- Keeps neighbouring rollers apart in a crossed roller bearing that has no cage.
- The race holds 42 rollers, 5 mm diameter by 4.8 long, on a 79 mm circle, with one spacer in each gap.
- Neighbouring roller centres are 5.90 mm apart. Their axes slope 45° opposite ways, and their radial planes converge by 8.6°.
- The raceways form a square channel with 5 mm sides, standing on its corner.
- All 42 must go in with a little play left round the race, but not enough for a roller to tip.
- Runs in lithium grease, between hardened steel faces.
- It may be put in either way round.
- 16,800 a year.

At 16,800 a year a mould pays, and PA6 slides well on steel in grease. The spacer is a tile 4.7 mm square and 2.4 thick. It sits on the chord between two rollers, 0.11 mm inside their circle, which leaves 0.07 mm to the inner raceways and 0.22 mm to the outer ones.

Each face has a saddle of 2.6 mm radius for a 5 mm roller, and the two saddles cross at 90° like the rollers. Because the rollers converge, a straight saddle would bear on one end. These are crowned to a 10 mm radius, so contact stays near the middle whichever way the tile lies.

The web between the saddles is 0.85 mm. That leaves about 0.0095 mm at each contact, or 0.8 mm over 84 contacts.

That is only 0.019 mm a web: a set moulded 0.02 mm too thick won't go in, and the web grows by about 0.005 mm as PA6 takes up moisture from room air. So the drawing must hold the mean web of a set to between 0.84 and 0.86 mm, measured after that growth, which leaves 0.4 to 1.2 mm round the race. The mould is first cut for a thinner web, and its saddles are ground back to size after trial shots.

The tile's corners are cut to 5 mm across, 1 mm short of the channel's corners. The gate sits on one of them, and its stub clears the steel. The mould parts on the middle plane.

CAD program (CadQuery, mm):

```python
"""Roller spacer. A tile with a saddle in each face, crossed like the rollers. The saddles are crowned, so the converging rollers bear at the middle whichever way it lies."""

import cadquery as cq

SPACER_SIDE, SPACER_T = 4.7, 2.4
SPACER_CORNERS = 5  # across the cut corners: one takes the gate, whose vestige clears the raceways whichever way the spacer lies
SPACER_WEB, SADDLE_R, SADDLE_CROWN_R = 0.85, 2.6, 10  # the whole set has 0.8 of play round the race

spacer = (
    cq.Workplane("XY")
    .box(SPACER_SIDE, SPACER_SIDE, SPACER_T)
    .rotate((0, 0, 0), (0, 0, 1), 45)
    .intersect(cq.Workplane("XY").box(SPACER_CORNERS, SPACER_CORNERS, SPACER_T))
)

saddle = (
    cq.Workplane("XY")
    .moveTo(SADDLE_CROWN_R + SADDLE_R, 0)
    .circle(SADDLE_R)
    .revolve(360, (0, 0, 0), (0, 1, 0))
)
for side in (1, -1):
    spacer = spacer.cut(
        saddle.rotate((0, 0, 0), (0, 0, 1), 45 * side)
        .translate((0, 0, side * (SPACER_WEB / 2 - SADDLE_CROWN_R)))
    )

result = spacer
```
